A mower's cutting head hangs on an electric cylinder, and the cylinder hangs on a tower. Design the tower's two side members, 300 a year.

Datum: the tower's rear face and the top of the steel deck that it stands on. The cylinder's upper pin is 12 mm in diameter, 128 mm forward and 381 mm up. The deck is 4 mm thick and ends 79 mm forward. A 50 mm square cross tube carries it from 6 mm behind the datum to 44 mm ahead; forward of that the deck is bare. The two members stand 72 mm apart inside, with the cylinder's motor between them. A back plate, 2 mm thick, 72 wide and 360 high, joins them at the rear from the deck up. Stay under 500 mm above the deck.

When the head drops back after a hump, the pin sees 13 kN downward, shared by both sides and leaning up to 8 degrees forward. The tower also needs a point near its top for a hoist. It stands outdoors, within reach of hands.

The pin hangs well forward of any possible foot, so this is a bracket in bending. I make it a flat 4 mm plate in S235, laser-cut. It has a 74 mm stem on the deck, and above that a nose that reaches 150 mm forward round the pin.

At the foot, both cheeks and the back plate work as one channel, with a section modulus of about 9,500 mm³ at the front edge. The moment is 13,000 × (0.99 × 98 + 0.143 × 381) mm, or about 1,970 N m. That gives 206 MPa, plus 18 in direct compression: 224 against a yield of 235. That is only just inside yield, so a drop test must confirm it.

That sum takes the whole foot as carried, and as yet it isn't. The front 30 mm of each cheek stands on bare deck, which would bend under it. On the 44 mm over the tube alone, the modulus is about 3,600 mm³ and the moment 2,150 N m, which with direct compression makes about 620 MPa, 2.6 times yield. So I ask the frame's designer for a rib under each cheek, flush with the cheek's outer face: 8 mm plate in S235, 30 mm long and 50 deep, welded to the deck and to the tube's front. Until the deck has both ribs, the tower mustn't carry the head. The welds go right through the rib from its inner side, since one of the head's pivot ears stands only 3.5 mm outside the right-hand rib.

The foot presses with 224 MPa at its front edge and 83 above the tube's front, so each rib takes 18.4 kN, centred 17.3 mm ahead of the tube. That is 318 N m, or about 95 MPa in bending, with 46 in shear.

The pin hole is 12.3 mm. A 14 mm hole at the same height, near the rear edge, takes the hoist. The edges are brushed before the tower is coated.

The model, in FreeCAD:

```python
"""Tower cheek, lying flat: x runs forward and y up. The tower's rear face is at x = 756, and the deck's top at y = 189."""

import math
import FreeCAD as App
import Part
from FreeCAD import Vector

EDGE_BREAK = 0.3  # brushed by hand onto the cut edges of the large outer plates, which no tumbler takes
TUBE = 50
TUBE_Z = 160
DECK_T, DECK_X = 4, (42, 835)
TUBE_TOP = TUBE_Z + TUBE / 2
DECK_Z = TUBE_TOP + DECK_T
TOWER_T = 4
TOWER_X = (756, 906)
TOWER_TOP = 588
TOP_PIN = (884, 570)
PIN_D = 12


def corners(points, radii):
    """Lines through the points, with an arc of that radius at each corner."""
    points, runs = [Vector(*p) for p in points], []
    for k, (p, r) in enumerate(zip(points, radii)):
        if r:
            a, b = (points[k - 1] - p).normalize(), (points[(k + 1) % len(points)] - p).normalize()
            half = a.getAngle(b) / 2
            runs.append([p + a * (r / math.tan(half)), p + (a + b).normalize() * (r / math.sin(half) - r), p + b * (r / math.tan(half))])
        else:
            runs.append([p])
    edges = []
    for k, run in enumerate(runs):
        if len(run) == 3:
            edges.append(Part.Arc(*run).toShape())
        following = runs[(k + 1) % len(runs)][0]
        if (run[-1] - following).Length > 1e-6:
            edges.append(Part.LineSegment(run[-1], following).toShape())
    return Part.Wire(edges)


def outline(*points):
    """A face through (x, y) or (x, y, corner radius)."""
    return Part.Face(corners([(p[0], p[1], 0) for p in points], [p[2] if len(p) > 2 else 0 for p in points]))


def cut_edges(plate, t):
    """The edges along both sides of a plate's outline and slots."""
    return [e for e in plate.Edges if e.Length > t + EDGE_BREAK and len(e.Vertexes) == 2]


def make_tower_cheek(brushed=True):
    (back, nose), front = TOWER_X, DECK_X[1] - 5
    face = outline((back, DECK_Z), (front, DECK_Z), (front, 390, 30), (nose, 505, 20), (nose, TOWER_TOP, 4), (back, TOWER_TOP, 4))  # ahead of the cross tube, its foot needs a rib under the deck
    cheek = face.extrude(Vector(0, 0, TOWER_T))
    cheek = cheek.cut(Part.makeCylinder(PIN_D / 2 + 0.15, TOWER_T + 2, Vector(*TOP_PIN, -1)))
    cheek = cheek.cut(Part.makeCylinder(7, TOWER_T + 2, Vector(back + 22, TOP_PIN[1], -1)))  # lifting hole
    if brushed:
        cheek = cheek.makeChamfer(EDGE_BREAK, cut_edges(cheek, TOWER_T))
    return cheek


result = make_tower_cheek()
Part.show(result)
```
